This rear end frame closes a servo motor's stator stack, an octagon 173 mm across flats; z runs rearward from the stack's rear face, y up. It takes two 6 mm dowels (radius 85.5 mm, 67.5° and 247.5°), four M8 tie bolts pulling 10 kN each (radius 85.5, 22.5° and every 90°, 13 mm heads seated at z = 49), a bearing holder at z = 67 (110 mm spigot, four M5 at radius 62 on the diagonals, 0.76 kN radially), a sealed cap there (four M4 at radius 87.5, 67.5° and every 90°), and a connector base at y = 88, z = 45 (44.5 mm square, four M3 on a 34.9 mm square, 34 mm lead hole). It also needs an M8 lifting thread for half of 55 kg, an M5 earth screw and a 12 mm grommet hole, must clear a laced winding 152 mm across and 42 mm long (its thermal switches' leads reach 156 mm, away from the corner bosses), and sees coolant and 95 °C; 3,000 a year.

The frame needs thick bosses for the bolts beside thin walls, so I cast it in A356 in a gravity die, which feeds such sections better than a pressure die. Outer walls start at 4.5 mm; once drilled, the tie bolts' bosses keep 2 mm toward the winding at the rim.

Solid, the tie bolts' bosses would be about 14 mm thick. Pins 7 mm across at the root core them from both ends, 25 mm deep each, and a drill opens the holes to 9. Under each head the pressure is 10,000 / 69 = 145 MPa, which A356 bears but which leaves little to spare. Notches 18 mm deep sink the heads below the rear face.

A slide forms the top, with the connector's pad, the lead hole and the lifting boss. Ribs under the pad keep its M3 holes blind, so coolant can't follow the threads. Both end faces, the 110 mm opening and the pad are machined. The floor is thinned to 1.5 mm where the grommet sits.

The model, in CadQuery:

```python
"""Rear bracket."""

import math
import cadquery as cq

BODY = 173  # across the octagon's flats
BODY_EDGE_R, SEAM, BLEND_R = 3, 0.5, 1.2  # corners of the octagon, chamfer at each joint with the stack, blends of the castings
REAR_L = 67
CORNER_R = 85.5  # circle of the holes in the octagon's corners
TIE_ANGLES = (22.5, 112.5, 202.5, 292.5)
SPARE_ANGLES = (67.5, 157.5, 247.5, 337.5)  # the cap's screws
DOWEL_ANGLES = SPARE_ANGLES[::2]  # the two dowels
DOWEL_DEPTH = 10
DOWEL_HOLE = 5.98
DOWEL_DRILL = 5.8
TIE_CLEAR = 9
DIAGONALS = (45, 135, 225, 315)
BRACKET_STOCK = 1
DRAFT, CORE_DRAFT = 0.7, 1.5
ROOM = 164  # across the flats inside the brackets
CORNER_BOSSES = ((TIE_ANGLES, 6.5), (DOWEL_ANGLES, 6))  # angles and radius; they stay 1.8 or more clear of the winding
LIFT_X, LIFT_D, LIFT_SINK_D, LIFT_BOSS_R = 52, 8, 9.6, 9.5  # for M8 eyebolts
LIFT_THREAD, LIFT_DRILL = 14, 16.5
NOTCH_R, NOTCH_AT = 10, 49
TIE_CORE_D, TIE_CORE_L = TIE_CLEAR - 2 * BRACKET_STOCK, (NOTCH_AT + BRACKET_STOCK) / 2  # the tie bolts' holes are cored from both ends, then drilled
PAD_W, PAD_FROM, PAD_TOP = 45, 21, 88
POWER_AT = 45  # the receptacle's and the lifting hole's place on the bracket
LEAD_HOLE_D = 34
POWER_THREAD, POWER_DRILL, POWER_RIB_D, POWER_RIB_Y = 6.2, 7.2, 12.5, 83.5  # ribs under the pad keep its screw holes blind
REAR_FLOOR, OPENING_D = 60, 110
HOLDER_SCREW_R, HOLDER_BOSS_AT = 62, 54
EARTH_D = 5
EARTH_R = 63
EARTH_ANGLE = 30
EARTH_AT = 52
SWITCH_HOLE_R, SWITCH_HOLE_ANGLE, SWITCH_SEAT_D = 71.5, 325, 17.5
GROMMET_PANEL = 1.5
SWITCH_GROMMET = (12, 8, 16, 2)
CAP_SCREW_R = 87.5
M4_THREAD = 12.5
M4_DRILL = 16
POWER = dict(thread=38.1, bore=33.2, high=21, flange=44.5, holes=34.9, rear=33, pin=3.6, sunk=3)  # MS3452W24-10P
BASE_CORNER_R = 4.5


def polar(r, angle, z=0):
    return cq.Vector(r * math.cos(math.radians(angle)), r * math.sin(math.radians(angle)), z)


def ring(r, angles, z=0):
    """Places round the axis, each with its x pointing outward."""
    return [cq.Location(polar(r, a, z), cq.Vector(0, 0, 1), a) for a in angles]


def square(side):
    return [(x * side / 2, y * side / 2) for x, y in ((1, 1), (-1, 1), (-1, -1), (1, -1))]


def on_top(y, z):
    """A level plane over the axis at station z; its own y points to the front."""
    return cq.Plane(origin=(0, y, z), xDir=(1, 0, 0), normal=(0, 1, 0))


def facing_down(z):
    return cq.Plane(origin=(0, 0, z), xDir=(1, 0, 0), normal=(0, 0, -1))


def turned(*corners):
    """A solid of revolution; half its section runs through corners (r, z)."""
    return cq.Workplane("XZ").polyline(corners).close().revolve(360, (0, 0), (0, 1))


def bore(corners):
    """The room inside a turned contour."""
    return turned((0, corners[0][1]), *corners, (0, corners[-1][1]))


def octagon(flats):
    return cq.Sketch().regularPolygon(flats / 2 / math.cos(math.radians(22.5)), 8, 22.5)


def lobed():
    """The room in a bracket: an octagon, less a boss in each corner that has a tie bolt or a dowel."""
    outline = octagon(ROOM)
    for angles, r in CORNER_BOSSES:
        outline = outline.push(ring(CORNER_R, angles)).circle(r, mode="s")
    return outline.reset().vertices().fillet(4)


def placed(shape, places):
    return cq.Compound.makeCompound([shape.moved(place) for place in places])


def pins(places, d, depth, draft=CORE_DRAFT):
    """Tapered pins or bosses that rise from each place along its z."""
    return placed(cq.Solid.makeCone(d / 2, d / 2 - depth * math.tan(math.radians(draft)), depth), places)


def holes(places, d, depth, drill=None, deep=None):
    """Holes that sink from each place against its z. A tapped one is d across to its depth, then as drilled, with the drill's point."""
    steps = [(drill / 2, -depth), (drill / 2, -deep), (0, -deep - drill / 2 * math.tan(math.radians(20)))] if drill else [(0, -depth)]
    return placed(turned((0, 1), (d / 2, 1), (d / 2, -depth), *steps).val(), places)


def countersinks(places, d):
    return placed(turned((0, 1), (d / 2 + 1, 1), (0, -d / 2)).val(), places)


def seam(flats, radius):
    """What a chamfer takes off an octagon's rim; the rim is at z = 0, the piece above it."""
    inside = (
        cq.Workplane(facing_down(2 * SEAM))
        .placeSketch(octagon(flats + 2 * SEAM).vertices().fillet(radius + SEAM))
        .extrude(2 * SEAM, taper=45)
    )
    return cq.Workplane("XY").box(2 * flats, 2 * flats, 2 * SEAM, centered=(True, True, False)).cut(inside)


def flipped(places):
    return [place * cq.Location(cq.Vector(0, 0, 0), cq.Vector(1, 0, 0), 180) for place in places]


REAR_LIFT = on_top(BODY / 2, POWER_AT).location * cq.Location(cq.Vector(LIFT_X, 0, 0))
POWER_SCREWS = [on_top(PAD_TOP, POWER_AT).location * cq.Location(cq.Vector(x, y, 0)) for x, y in square(POWER["holes"])]
OPENING = [(OPENING_D / 2 + 0.5, REAR_L), (OPENING_D / 2, REAR_L - 0.5), (OPENING_D / 2, REAR_FLOOR - 1)]


def rear_outside():
    """The rear bracket's outer body. A slide forms its top, with the connector's pad and the lifting boss."""
    length = REAR_L + 2 * BRACKET_STOCK
    base = cq.Workplane("XY", origin=(0, 0, -BRACKET_STOCK))
    envelope = base.rect(BODY, BODY).extrude(length, taper=DRAFT)
    boss_w = 2 * LIFT_BOSS_R + 2
    lifting_boss = (
        cq.Workplane(on_top(BODY / 2 - 40, POWER_AT))
        .center(LIFT_X - 15, 0)
        .slot2D(30 + boss_w, boss_w)
        .extrude(40, taper=2)
        .intersect(envelope)
        .faces(">Y")
        .edges()
        .fillet(BLEND_R)
    )
    pad = (
        cq.Workplane(on_top(PAD_TOP - 4, PAD_FROM - 0.5 + 60 / 2))
        .placeSketch(cq.Sketch().rect(PAD_W + 1, 60).vertices().fillet(BASE_CORNER_R))
        .extrude(4 + BRACKET_STOCK, taper=5)
        .intersect(cq.Workplane("XY").box(2 * BODY, 2 * BODY, REAR_L + BRACKET_STOCK, centered=(True, True, False)))
    )
    foot = cq.selectors.BoxSelector(
        (-PAD_W / 2 - 1, BODY / 2 - 1.5, PAD_FROM / 2), (PAD_W / 2 + 1, BODY / 2, REAR_L + 2 * BRACKET_STOCK)
    )
    return (
        cq.Workplane("XY", origin=(0, 0, -BRACKET_STOCK))
        .placeSketch(octagon(BODY).vertices().fillet(BODY_EDGE_R))
        .extrude(length, taper=DRAFT)
        .union(lifting_boss)
        .union(pad)
        .edges(foot)
        .fillet(BLEND_R)  # round the pad's foot
    )


def rear_room():
    """What the die's core forms in the rear bracket."""
    floor = REAR_FLOOR + 1
    ribs = [cq.Location(cq.Vector(side * POWER["holes"] / 2, POWER_RIB_Y, floor)) for side in (-1, 1)]
    return (
        cq.Workplane("XY", origin=(0, 0, -BRACKET_STOCK))
        .placeSketch(lobed())
        .extrude(REAR_FLOOR + BRACKET_STOCK, taper=CORE_DRAFT)
        .faces(">Z")
        .edges()
        .fillet(2)
        .cut(pins(flipped(ring(CORNER_R, TIE_ANGLES, floor)), 2 * NOTCH_R + 9, floor - NOTCH_AT + 5, 3))
        .cut(pins(flipped(ring(CAP_SCREW_R, SPARE_ANGLES[1::2], floor)), 11, floor - REAR_L + M4_DRILL + 3, 3))
        .cut(pins(flipped(ring(HOLDER_SCREW_R, DIAGONALS, floor)), 11.5, floor - HOLDER_BOSS_AT, 3))
        .cut(pins(flipped(ring(EARTH_R, [EARTH_ANGLE], floor)), 12.5, floor - EARTH_AT, 3))
        .cut(pins(flipped(ribs), POWER_RIB_D, floor - PAD_FROM - 1))
        .union(pins([cq.Location(cq.Vector(0, 0, REAR_FLOOR - 1))], OPENING_D - 2 * BRACKET_STOCK, REAR_L + BRACKET_STOCK - REAR_FLOOR + 1, 3))
    )


def rear_side_core():
    """The slide's pin, which forms the leads' way."""
    return pins(flipped([on_top(PAD_TOP + BRACKET_STOCK, POWER_AT).location]), LEAD_HOLE_D, 14, 3)


def rear_tie_cores():
    """The die's pins that hollow the tie bolts' bosses: four from the rim, and four from the notches that meet them halfway."""
    ends = ring(CORNER_R, TIE_ANGLES, -BRACKET_STOCK), flipped(ring(CORNER_R, TIE_ANGLES, NOTCH_AT))
    return [pins(places, TIE_CORE_D, TIE_CORE_L) for places in ends]


def notch_edge(e):
    """Whether an edge is one where a notch's side meets the outside: all but the one that runs into the pad."""
    c = e.Center()
    return (
        NOTCH_AT + 1 < c.z < REAR_L
        and e.BoundingBox().zlen > REAR_L - NOTCH_AT
        and math.hypot(c.x, c.y) > CORNER_R + 2
        and (abs(c.x) > PAD_W / 2 + 3 or c.y < 0)
    )


def rear_casting():
    notches = (
        cq.Workplane(facing_down(REAR_L + BRACKET_STOCK))
        .placeSketch(cq.Sketch().push(ring(CORNER_R + 8, [-a for a in TIE_ANGLES])).slot(16, 2 * NOTCH_R + 0.6))
        .extrude(REAR_L + BRACKET_STOCK - NOTCH_AT, taper=2)
    )  # notches for the tie bolts' heads
    casting = rear_outside().cut(notches).edges().filter(notch_edge).fillet(BLEND_R)
    casting = casting.cut(rear_room()).cut(rear_side_core())
    for cores in rear_tie_cores():
        casting = casting.cut(cores)
    return casting


bracket = (
    rear_casting()
    .intersect(cq.Workplane("XY").box(2 * BODY, 2 * PAD_TOP, REAR_L, centered=(True, True, False)))
    .cut(seam(BODY, BODY_EDGE_R))
    .cut(bore(OPENING))
    .cut(holes(ring(CORNER_R, TIE_ANGLES, NOTCH_AT), TIE_CLEAR, NOTCH_AT))
    .cut(holes(flipped(ring(CORNER_R, DOWEL_ANGLES)), DOWEL_HOLE, DOWEL_DEPTH, DOWEL_DRILL, DOWEL_DEPTH + 0.5))
    .cut(holes(ring(CAP_SCREW_R, SPARE_ANGLES, REAR_L), 4, M4_THREAD, 3.3, M4_DRILL))
    .cut(holes(ring(HOLDER_SCREW_R, DIAGONALS, REAR_L), 5, REAR_L - HOLDER_BOSS_AT))
)
for d, depth in ((SWITCH_GROMMET[0], REAR_L - REAR_FLOOR + 0.5), (SWITCH_SEAT_D, REAR_L - REAR_FLOOR - GROMMET_PANEL)):
    bracket = bracket.cut(holes(ring(SWITCH_HOLE_R, [SWITCH_HOLE_ANGLE], REAR_L), d, depth))
bracket = (
    bracket.cut(holes(ring(EARTH_R, [EARTH_ANGLE], REAR_L), EARTH_D, REAR_L - EARTH_AT))
    .cut(holes(POWER_SCREWS, 3, POWER_THREAD, 2.5, POWER_DRILL))
    .cut(holes([REAR_LIFT], LIFT_D, LIFT_THREAD, 6.8, LIFT_DRILL))
    .cut(countersinks([REAR_LIFT], LIFT_SINK_D))
)

result = bracket
```
